Inside a drone's battery case, the stack of pouch cells must not slide forward. Two packing pieces, one near each front corner, fill the space between the stack and the front wall.

Heights are from the case's inner floor. The stack reaches from 0 to 93 mm. Its front face is upright, but the wall leans away from it by 1°, so the gap is 30.7 mm at the floor and 32.3 mm at 93 mm. The corner between floor and wall has a 1.5 mm radius. Sideways there are 15 mm, between the board that joins the cell tabs and the stack's edge.

The stack weighs 5.25 kg and may be stopped at 2 g, so each piece takes about 52 N. It must not mark the pouches or conduct. We need 400 a year.

Pouch cells want a soft, even push, so I use firm foam. The gap is a tapered one, and I put that taper into the outline: the piece is cut from 10 mm sheet on a steel-rule die and stood on edge. A straight block would press at the bottom and hang loose at the top.

The outline is 31.2 mm wide at the foot and 32.7 mm at the top, 0.5 mm more than the gap all the way up. That light squeeze keeps it and the stack in place.

It is 88 mm high and starts 2 mm above the floor, clear of the corner radius. At 10 mm thick it leaves room beside the tab board. The load spreads over 10 x 88 = 880 mm², so 52 N makes only 0.06 MPa on the cells.

The model, in OpenSCAD:

```openscad
// Cell block, lying flat as it is cut: x runs from the stack to the front wall, y is up in the case.
//
// y = 0 lies 2 mm above the case's inner floor; BOX_H and PACKING_Z count from the case's underside.

$fn = 96;

DRAFT = 1;
BOX_FRONT = -123;
BOX_H = 107.5;
BOX_WALL = 3;
CELL_L = 222;
CELL_Y = 23.5;
PACKING_H = 88;
PACKING_SQUEEZE = 0.5;
CELL_BLOCK_T = 10;

PACKING_Z = BOX_WALL + 2;
gap = CELL_Y - CELL_L / 2 - BOX_FRONT - BOX_WALL;
thickness = CELL_BLOCK_T;

foot = gap + PACKING_SQUEEZE - (BOX_H - PACKING_Z) * tan(DRAFT);

module foam() {
    linear_extrude(height = thickness)
        polygon([
            [0, 0],
            [foot, 0],
            [foot + PACKING_H * tan(DRAFT), PACKING_H],
            [0, PACKING_H]
        ]);
}

foam();
```
